A drone's camera gimbal, 28 g in all, hangs from this part under the nose. The roll axis is x = y = 0, y is up, z forward, with the tilt axis at z = 29.8.
- Roll motor: 13 diameter, 4.2 long, back at z = 1.2, two M1.6 threads at x = ±4. Its lead leaves the side at 45°.
- Four soft dampers at x = ±11, z = 4.4 and 27.8 have 3.2 mm necks with a 1.5 mm groove, for a sheet whose top is at y = 20.9.
- Gimbal leads with 9 x 2.4 mm plugs already fitted go up at z = 14.8.
- The yoke, a bar 8 mm high, crosses behind the camera with its back at z = 7.8. It must be stopped at 33° of roll either way.
- Rolled so far, its cheeks reach y = 17.3 near z = 30.
- Landings reach 3 g. Yearly need: 50,000.

The part is an angle bracket: a sheet on top for the dampers, a 1.2 mm wall behind and a cup for the motor. Landing adds only 0.028 × 29.4 = 0.8 N, so stiffness and room matter more than strength. It is moulded in PC-ABS, with a slide for the holes in the top.

The top sheet is 33.8 × 31.5 mm. Draft thins it from 1.55 mm at the back to about 1.3 at the front, which suits the dampers' 1.5 mm grooves. Side ribs of about 1.6 mm stiffen it. They reach down to y = 13.6 at the back but only to 17.6 over the cheeks, which pass below.

The motor sits in a 5.8 mm deep cup with a notch for its lead, open at the mouth, so the lead is laid in. A 17 × 4 mm slot passes the plugs. Two ribs between x = 2.6 and 4.2 end at y = 7.5: (4 + 4.2 sin 33°) / cos 33°, where the bar's top meets them at 33°.

The model, in CadQuery:

```python
"""Gimbal hanger."""

import math
import cadquery as cq

WALL = 1.2
DRAFT = 0.7
SLOPE = math.tan(math.radians(DRAFT))
COVE = 0.6
LEAD_IN = 0.3
RIGHT, LEFT = 1, -1
SIDES = (RIGHT, LEFT)
CHEEK_D = 15.5
YOKE_H = 8
GIMBAL_MOTOR_D = 13
GIMBAL_MOTOR_L = 4.2
GIMBAL_HOLES = 4
ROLL_FACE = 24.4
ROLL_RANGE = 33
LEAD_EXIT = 45
LEAD_NOTCH = 1.8
GIMBAL_CLEAR = 1.8
HANGER_BACK = ROLL_FACE + GIMBAL_MOTOR_L + WALL
HANGER_TOP, HANGER_L, HANGER_W, HANGER_CUP, HANGER_PLATE = 20.9, 31.5, 33.8, 7, 1.55
HANGER_RIB = (1.6, 13.6, 17.6, 20)  # thickness, lower edge behind and over the cheeks, and where it steps
ROLL_STOP = (2.6, 4.2, 10)  # the ribs that the yoke meets: from, to and length
DAMPERS = [(11, 2), (11, 25.4)]
DAMPER_NECK = 3.2
GIMBAL_WAY = (17, 4, 15)  # width, length and place of the slot for the gimbal's leads, which passes their plugs


def mirrored(half):
    """A whole outline from its right-hand corners."""
    return [*half, *((-x, y) for x, y in reversed(half))]


def pairs(*points):
    """The points, and their mirror images across x = 0."""
    return [(side * p[0], *p[1:]) for p in points for side in SIDES]


def lead_exit(z0, z1):
    """A notch for a gimbal motor's lead, open to the mouth of its cup."""
    start, end = GIMBAL_MOTOR_D / 2 - 0.6, CHEEK_D / 2 + 0.7
    growth = 2 * SLOPE * (z1 - z0)
    return (
        cq.Workplane("XY", origin=((start + end) / 2, 0, z0))
        .rect(end - start, LEAD_NOTCH)
        .workplane(offset=z1 - z0)
        .rect(end - start + growth, LEAD_NOTCH + growth)
        .loft(ruled=True)
        .rotate((0, 0, 0), (0, 0, 1), LEAD_EXIT)
    )


def hanger_holes():
    """For the dampers and the leads."""
    low, top = HANGER_TOP - HANGER_PLATE - 0.1, HANGER_TOP + 1
    width, length, place = GIMBAL_WAY
    dampers = (
        cq.Workplane("XZ", origin=(0, top, 0))
        .pushPoints([(x, HANGER_BACK - y) for x, y in pairs(*DAMPERS)])
        .circle(DAMPER_NECK / 2)
        .extrude(top - low)
    )
    way = (
        cq.Workplane("XZ", origin=(0, top, HANGER_BACK - place))
        .rect(width, length)
        .extrude(top - low)
        .edges("|Y")
        .fillet(1)
    )
    return dampers.union(way)


low, side, (thick, drop, rise, step) = HANGER_TOP - HANGER_PLATE, HANGER_W / 2, HANGER_RIB
rib, (near, far, reach), roll = side - thick, ROLL_STOP, math.radians(ROLL_RANGE)
stop = (YOKE_H / 2 + far * math.sin(roll)) / math.cos(roll)


def section(inset):
    """The plate and its side ribs, drawn inward by inset below the flat top."""
    inner = rib - 0.3 + inset
    return mirrored([(inner, low + inset), (inner, drop + inset), (side - inset, drop + inset), (side - inset, HANGER_TOP)])


def coved(edge):
    """The inside corners that rise from the floor or lie on it."""
    if abs(edge.BoundingBox().zmin - WALL) > 0.01:
        return False
    c = edge.Center()
    under_stop = 1 < abs(c.x) < near and c.y < CHEEK_D / 2
    blunt = abs(c.x) > rib - 0.3 and c.y < drop + 1.4  # where the cheek's webs run into the side ribs
    return not (under_stop or blunt)


hanger = (
    cq.Workplane("XY")
    .polyline(section(0))
    .close()
    .workplane(offset=HANGER_L)
    .polyline(section(0.009 * HANGER_L))
    .close()
    .loft(ruled=True)
)
hanger = hanger.cut(
    cq.Workplane("YZ")
    .polyline([(drop - 1, step - 1), (rise, step + 1), (rise + 0.2, HANGER_L + 1), (drop - 1, HANGER_L + 1)])
    .close()
    .extrude(HANGER_W, both=True)
)

floor = (
    cq.Workplane("XY")
    .polyline(mirrored([(5.5, -1.6), (rib + 0.5, drop + 0.7), (rib + 0.5, low + 0.5)]))
    .close()
    .extrude(WALL)
)

# ribs, with the roll's stops
growth = 2 * SLOPE * reach
stops = (
    cq.Workplane("XY", origin=((near + far) / 2, (6 + low + 0.6) / 2, 0))
    .rect(far - near + growth, low + 0.6 - 6 + growth)
    .workplane(offset=reach)
    .rect(far - near, low + 0.6 - 6)
    .loft(ruled=True)
    .cut(
        cq.Workplane("XY")
        .box(side, stop - 5, reach + 1 - (HANGER_CUP - 0.2), centered=False)
        .translate((0, 5, HANGER_CUP - 0.2))
    )
)

webs = (
    cq.Workplane("XY")
    .polyline([(6.6, -2.6), (side - 0.3, drop + 0.3), (rib + 0.1, drop + 1.4), (4.9, -1.5)])
    .close()
    .extrude(HANGER_CUP - 0.2, taper=DRAFT)
)

cup_r = (CHEEK_D + 0.4) / 2
cup = (
    cq.Workplane("XZ")
    .polyline([(0, 0), (cup_r, 0), (cup_r - SLOPE * HANGER_CUP, HANGER_CUP), (0, HANGER_CUP)])
    .close()
    .revolve(360, (0, 0, 0), (0, 1, 0))
)

hanger = (
    hanger.union(floor)
    .union(stops)
    .union(stops.mirror("YZ"))
    .union(webs)
    .union(webs.mirror("YZ"))
    .union(cup)
)
hanger = hanger.edges().filter(coved).fillet(COVE)  # but under the stops

# the motor's seat, with a lead-in at its mouth
seat_r = (GIMBAL_MOTOR_D + 0.3) / 2
seat = (
    cq.Workplane("XZ")
    .polyline([
        (0, HANGER_CUP),
        (seat_r + LEAD_IN, HANGER_CUP),
        (seat_r, HANGER_CUP - LEAD_IN),
        (seat_r - SLOPE * (HANGER_CUP - WALL), WALL),
        (0, WALL),
    ])
    .close()
    .revolve(360, (0, 0, 0), (0, 1, 0))
)
screws = cq.Workplane("XY").pushPoints(pairs((GIMBAL_HOLES, 0))).circle(GIMBAL_CLEAR / 2).extrude(WALL)

result = (
    hanger.cut(seat)
    .cut(lead_exit(WALL + 0.5, HANGER_CUP + 1))
    .cut(hanger_holes())
    .cut(screws)
)
```
